A see-through cover must close the wash bay of a plate washer against splashes and fingers. Sizes are for the shut cover, from the middle of its hinge axis, y back, z up.

Two hinge blocks, 14 mm wide, sit at x ±68. M3 screws along the axis clamp the cover to them with 186 N each, between a 5.5 mm head and a 9 mm washer, so that it stays at any angle. It opens by 83°. Shut, it stands on a deck at z -135.5.

The bay's walls are at x -93.5 and 88.5; in front of y -28 the left one runs outwards, to x -106.5 at the front. On the left a 4 mm link runs outside the cover and turns in it on a 5 mm journal at y -2, z -38. Inside are a washing head, up to y -4 and z -43, and a plate holder, up to y -100 and z -115. The holder's 47 mm wide handle sticks out in front, its middle at x -9.5 and its top at z -128.5. Motors move head and holder, but only while the cover is shut.

Magnets, 5 mm round and 4 mm long, go in at both sides at y -109, z -130.5. Ethanol wipes it. 1,000 a year.

It must be clear, tough and curved, so it is moulded in tinted polycarbonate, 2.5 mm thick and 171 mm wide. That leaves 8 mm on the left for the link.

Roof, front, two cheeks and four hinge lugs point in different directions. The mould opens forwards and up, 50° from upright, and from there all of them come free in one pull without slides; the cheeks have 1° of draft. The lugs' flat sides have 0.5° each, which is 0.1 mm over their 12 mm; with none they would scrape along the mould. The lugs are 2.5 mm thick at the screw and grow thicker toward the roof: taken off at the screw, the draft would widen the play there from 0.2 to 0.3 mm, and the lugs would bend more. At the top of the hinge block, 5 mm nearer the roof, 0.11 mm of play is left; with all the draft added from the lugs' lower ends up, it would be 0.03 mm. Only the cross holes for hinges, link and magnets are drilled afterwards. The link's hole goes through the right cheek too, so that a long screwdriver reaches the link's screw inside the left one.

Each hinge block sits between two lugs with 0.2 mm of play, which the screw draws up. The lugs are 10 mm round. Under the screw's head they bear 186 N / 16.2 mm² = 11.5 MPa all the time. Drawn in by 0.1 mm each, 6.5 mm below the roof, they also bend: at most 1.5 × 2.6 × 0.1 / 6.5² = 0.9%, or about 22 MPa at the root. Ethanol can crack polycarbonate under lasting stress, so creep is to be tested, and cracking under ethanol wipes too; if the lugs crack, the play must come down to 0.1 mm, which leaves 0.01 mm at the top of the block.

The front edge has a notch 9 mm high, which passes the handle with 2 mm to spare; a fingertip still fits in, and so does a finger past the left cheek, whose lower edge rises toward the hinge. So the cover doesn't keep fingers out: the notch leaves 9 mm, and at the left there are 21 mm between cheek and wall, beside an edge that is 23 mm or more above the deck. The holder runs through both places, so the cover can't close them, and this need stays missed. The designer of the drives is asked to limit holder and head to 50 N each, through the motors' current; they need 10 and 15 N to work. A label stuck on above the notch warns of them. The lead engineer must choose whether that is enough, or whether the holder is to be made narrower, with a handle that ends inside the cover.

The cover is opened by the notch's upper edge. A shallow recess in the front, whose ledge faces up, gives the fingers a hold for pulling it shut.

The part in CadQuery (millimetres):

```python
"""Cover."""

from math import cos, radians, sin, tan
import cadquery as cq

CHEEK_DRAFT = 1
LUG_DRAFT = 0.5
DECK_Z = 70
COVER_W = 171
COVER_T = 2.5
COVER_PULL = 50
HINGE_Z = 205.5
HINGE_W = 14
HINGE_R = 4.5
COVER_LUG = 2.5
HINGES, HINGE_GAP = (-68, 68), HINGE_W + 0.2  # the hinge screw draws the cover's lugs onto the block
COVER_CROWN, COVER_NOSE, COVER_TOE = (-63.5, -23.5), (-119, -71.5), (-114, DECK_Z - HINGE_Z)
MAGNET_D = 5
COVER_MAGNET = (-109.3, -130.5)
STAY_EYE = (-2, -38)


def rise(run, angle):
    return run * tan(radians(angle))


def swung(point, angle):
    """A point (y, z) turned about x."""
    (y, z), a = point, radians(angle)
    return y * cos(a) - z * sin(a), y * sin(a) + z * cos(a)


def outline(plane, *corners):
    """A closed wire on a plane through corners (u, v) or (u, v, radius)."""
    face = cq.Face.makeFromWires(cq.Wire.makePolygon([cq.Vector(*c[:2], 0) for c in corners], close=True))
    for u, v, *radius in corners:
        if radius:
            corner = min(face.Vertices(), key=lambda p: (p.Center() - cq.Vector(u, v, 0)).Length)
            face = face.fillet2D(radius[0], [corner])
    return cq.Workplane(plane).add(face.outerWire().moved(cq.Location(plane))).toPending()


def in_tool(*points):
    """Points of the shut cover in the cover's own frame, whose z is the mould's pull."""
    return [(*swung(p[:2], -COVER_PULL), *p[2:]) for p in points]


def front(distance):
    """The upright plane that far in front of the hinge of the shut cover."""
    return cq.Plane(
        origin=(0, *swung((-distance, 0), -COVER_PULL)),
        xDir=(1, 0, 0),
        normal=(0, *swung((-1, 0), -COVER_PULL)),
    )


def cover_rim():
    """The cheeks' edge, from the hinge to the toe."""
    return in_tool((2.5, 10.2), (2.5, 6.8), (-5.5, 4, 2), (-5.5, -12, 8), (12, -53, 2), (-105, -112), (-105, COVER_TOE[1], 2), (-125, COVER_TOE[1]))


def cover_below():
    """All that lies beyond the cover's rim."""
    rim = cover_rim()
    side = cq.Plane.named("YZ", origin=(-COVER_W, 0, 0))
    return outline(side, *rim, (-250, rim[-1][1]), (-250, -120), (80, -120), (80, rim[0][1])).extrude(2 * COVER_W)


def cover_cheek(point):
    """Half the cover's width at a point of its cheek."""
    return COVER_W / 2 - rise(in_tool(point)[0][1] + 45, CHEEK_DRAFT)


def cover_hull(t):
    """The closed form of the cover (t = 0), or the room in it."""
    rear, crown, nose, toe, heel = in_tool((12, 13), COVER_CROWN, COVER_NOSE, (COVER_TOE[0] + 1, COVER_TOE[1] - 13), (40, -100))
    side = (
        cq.Workplane("YZ", origin=(-COVER_W, 0, 0))
        .moveTo(*rear)
        .threePointArc(crown, nose)
        .lineTo(*toe)
        .lineTo(*heel)
        .close()
    )
    if t:
        side = side.offset2D(-t)
    hull = side.extrude(2 * COVER_W).edges("|X and >Z").fillet(5 - t)

    low, high = -100, 60
    w_low, w_high = (COVER_W / 2 - t - rise(z + 45, CHEEK_DRAFT) for z in (low, high))
    cheeks = (
        cq.Workplane("XZ", origin=(0, 100, 0))
        .polyline([(-w_low, low), (w_low, low), (w_high, high), (-w_high, high)])
        .close()
        .extrude(350)
    )
    hull = (
        hull.intersect(cheeks)
        .edges()
        .filter(lambda e: abs(e.Center().x) > 50 and e.Center().z > -5)
        .fillet(3.5 - t)
    )

    # finger recess
    recess = outline(front(-COVER_NOSE[0] - 5 - t), (-62, COVER_NOSE[1] + 16), (-41, COVER_NOSE[1] - 14, 3), (41, COVER_NOSE[1] - 14, 3), (62, COVER_NOSE[1] + 16))
    if t:
        recess = recess.offset2D(t)
    return hull.cut(recess.extrude(20))


def cover_moulding():
    cover = cover_hull(0).cut(cover_hull(COVER_T)).cut(cover_below())

    # the lip clears the carrier's handle; a label above it warns of the drives
    lip = outline(front(-COVER_TOE[0] - 6), (-79, COVER_TOE[1] - 2), (79, COVER_TOE[1] - 2), (77, COVER_TOE[1] + 9, 2), (-77, COVER_TOE[1] + 9, 2))
    cover = cover.cut(lip.extrude(12))

    # two lugs at each hinge, COVER_LUG thick at the screw and thicker toward the roof
    room = cover_hull(1)
    r = HINGE_R + 0.5
    low, high = -r - 1, 17
    thin, thick = (COVER_LUG / 2 + rise(z, LUG_DRAFT) for z in (low, high))
    for x in HINGES:
        for s in (-1, 1):
            middle = x + s * (HINGE_GAP + COVER_LUG) / 2
            flats = (
                cq.Workplane("XZ", origin=(middle, 10, 0))
                .polyline([(-thin, low), (thin, low), (thick, high), (-thick, high)])
                .close()
                .extrude(20)
            )
            lug = (
                cq.Workplane("YZ", origin=(middle - COVER_LUG, 0, 0))
                .moveTo(-r, 0)
                .threePointArc((0, -r), (r, 0))
                .lineTo(HINGE_R + 0.8, 16)
                .lineTo(-HINGE_R - 0.8, 16)
                .close()
                .extrude(2 * COVER_LUG)
            )
            cover = cover.union(lug.intersect(flats).intersect(room))
    return cover


def cover_holes():
    """Cross holes (place, side, diameter, depth) for the hinge screws, the magnets and the link (the stay), drilled after moulding; the link's hole is in both cheeks, the right one for a screwdriver."""
    return [*[((x + s * (HINGE_GAP / 2 + COVER_LUG + 0.1), 0, 0), s, 3.1, HINGE_GAP + 2 * COVER_LUG + 1) for x, s in zip(HINGES, (-1, 1))],
            *[((s * (cover_cheek(at) + 0.1), *in_tool(at)[0]), s, d, COVER_T + 1.5) for at, d in ((COVER_MAGNET, MAGNET_D + 0.1), (STAY_EYE, 5.2)) for s in (-1, 1)]]


piece = cover_moulding()
for place, s, d, depth in cover_holes():
    piece = piece.cut(cq.Workplane("YZ", origin=place).circle(d / 2).extrude(-s * depth))

result = piece
```
